This bridge carries the middle of a skeleton watch movement. Datum: the hands' axis, Y towards the crown; heights from the main plate.

It rests at 3.2 on sleeves round four 1.01 mm pillar necks, at (±5.1, 13.9) and (±2.3, -0.3). Wheels turn above it from 4.25.

It holds:
- jewels 1.5 × 0.4 at (0, 0) and (0, 2.58)
- jewels 1.0 × 0.4 at (-1.8, 2.4) and (2.2, 10.5)
- a 2.01 mm bush at (0, 8.75)
- a 0.62 mm turning arbor at (0, 4.8)
- M0.8 screws for the next bridge at (±7.2, 11.4), (-1.3, 11.1), (2.7, 2.6), with 0.5 mm pins at (±5.8, 11.2)
- a click spring lying on top, with an M0.8 screw at (-5.2, 6) and a 0.5 mm pin at (-4.2, 7.3).

The barrels at (±7, 5.67) and the stem along Y should stay in view. Loads at the pivots and the bush are a few newtons. We build 100 a year.

Pivot loads are small, so position and view decide the shape. The bridge is brass C260 sheet, 1 mm thick: five turns of M0.8 thread, and 0.05 mm left under the wheels. All seats are drilled in one set-up, which fixes their spacing, then the small ones are broached and the part is plated dark.

The outline starts as a disc of radius 8 round (0, 9.4). Round openings of radius 4.4 are cut over both barrels and the stem, and ribs 1.1 mm wide follow the barrels' inner sides. A strip 2.6 mm wide runs from the hands' axis to the jewel at 2.58 and leaves 0.55 mm of wall beside the large seats. The bush sits in a disc of radius 2.4, and a small ledge carries the click spring.

Jewel and pin seats are 0.01 mm under size for a press fit. The arbor's hole is 0.65, for 0.03 mm of play.

The part in CadQuery (millimetres):

```python
"""Centre bridge."""

import cadquery as cq
from math import cos, radians, sin, sqrt


class Gear:
    """Involute teeth of 20 degrees."""

    def __init__(self, module, teeth, shift):
        self.module, self.teeth, self.shift = module, teeth, shift

    pitch = property(lambda g: g.module * g.teeth / 2)


def polar(radius, angle):
    return radius * cos(radians(angle)), radius * sin(radians(angle))


def pair(x, y):
    return [(x, y), (-x, y)]


def apart(a, b):
    return a.pitch + b.pitch + a.module * (a.shift + b.shift)


DRUM, TRANSFER, CENTRE_PINION = Gear(0.3, 42, -0.3), Gear(0.3, 9, 0.3), Gear(0.3, 7, 0.3)  # 6 h a turn, 54 h on 9 turns
CROWN_WHEEL = Gear(0.3, 15, 0.3)
RATCHET = Gear(0.3, 36, -0.3)
TIGHT = 0.01
JEWEL_D = 1.0
BIG_JEWEL_D = 1.5
PIN_D = 0.5
JEWEL_SEAT, BIG_JEWEL_SEAT = JEWEL_D - TIGHT, BIG_JEWEL_D - TIGHT  # for standard press-in jewels
PIN_SEAT = PIN_D - TIGHT
SCREW_D = 0.8
CENTRE_BRIDGE_Z = (3.2, 4.2)
ARCH_AT, ARCH_R, WINDOW_AT, WINDOW_R, EYE_R = (0, 9.4), 8.3, (0, 12.4), 4.4, 4.7
PILLARS = pair(5.1, 13.9) + pair(2.3, -0.3)
NECK_D = 1.0
BRIDGE_SCREWS, BRIDGE_PINS = pair(7.2, 11.4) + [(-1.3, 11.1), (2.7, 2.6)], pair(5.8, 11.2)
CENTRE, BARREL_X = (0, 0), 7
TRANSFER_AT = (0, apart(TRANSFER, CENTRE_PINION))
BARRELS = pair(BARREL_X, TRANSFER_AT[1] + sqrt(apart(DRUM, TRANSFER) ** 2 - BARREL_X ** 2))
CROWN_WHEEL_AT = (0, BARRELS[0][1] + sqrt(apart(RATCHET, CROWN_WHEEL) ** 2 - BARREL_X ** 2))
SETTING_AT = (0, 4.8)
MINUTE_AT = (-1.8, 2.4)
SETTING_D = 0.65
BUSH_D = 2.0
CLICK_AT = (2.2, 10.5)
CLICK_SPRING_SCREW, CLICK_SPRING_PIN = (-5.2, 6), (-4.2, 7.3)

Z0, Z1 = CENTRE_BRIDGE_Z
THICKNESS = Z1 - Z0


def blend(wire, radius):
    """Rounds the inside corners of an outline; a negative radius does so for a window."""
    return wire.offset2D(radius)[0].offset2D(-radius)[0]


def band(inner, outer, start, end, at):
    middle = (start + end) / 2
    return (
        cq.Workplane("XY", origin=(*at, Z0))
        .moveTo(*polar(outer, start))
        .threePointArc(polar(outer, middle), polar(outer, end))
        .lineTo(*polar(inner, end))
        .threePointArc(polar(inner, middle), polar(inner, start))
        .close()
        .extrude(THICKNESS)
    )


plan = (
    cq.Workplane("XY", origin=(0, 0, Z0))
    .pushPoints([ARCH_AT]).circle(ARCH_R - 0.3).extrude(THICKNESS)
    .pushPoints(BARRELS).circle(EYE_R - 0.3).cutBlind(THICKNESS)
    .pushPoints([WINDOW_AT]).circle(WINDOW_R).cutBlind(THICKNESS)
)
for a, at in zip((100, 0), BARRELS):
    plan = plan.union(band(EYE_R - 0.3, EYE_R + 0.8, a, a + 80, at))
plan = (
    plan
    .pushPoints([CROWN_WHEEL_AT]).circle(2.4).extrude(THICKNESS)
    .pushPoints([*BRIDGE_SCREWS, CLICK_AT]).circle(0.9).extrude(THICKNESS)
    .pushPoints([(0, TRANSFER_AT[1] / 2)]).slot2D(TRANSFER_AT[1] + 2.6, 2.6, 90).extrude(THICKNESS)
    .pushPoints([(0, PILLARS[2][1])]).slot2D(2 * PILLARS[2][0] + 1.7, 1.7).extrude(THICKNESS)
    .polyline([(-5.9, 5.1), (-2, 4.4), (-2, 9.6), (-5.9, 6.9)]).close().extrude(THICKNESS)  # ledge for the click spring
)

top = plan.faces(">Z").val()
slab = cq.Solid.extrudeLinear(
    blend(top.outerWire(), 0.2),
    [blend(window, -0.2) for window in top.innerWires()],
    cq.Vector(0, 0, -THICKNESS),
)

piece = cq.Workplane("XY", origin=(0, 0, Z1)).newObject([slab])
for d, at in ((BIG_JEWEL_SEAT, [TRANSFER_AT, CENTRE]), (JEWEL_SEAT, [MINUTE_AT, CLICK_AT]), (SETTING_D, [SETTING_AT]),
              (BUSH_D, [CROWN_WHEEL_AT]), (NECK_D, PILLARS), (SCREW_D, [*BRIDGE_SCREWS, CLICK_SPRING_SCREW]),
              (PIN_SEAT, [*BRIDGE_PINS, CLICK_SPRING_PIN])):
    piece = piece.pushPoints(at).hole(d)

result = piece
```
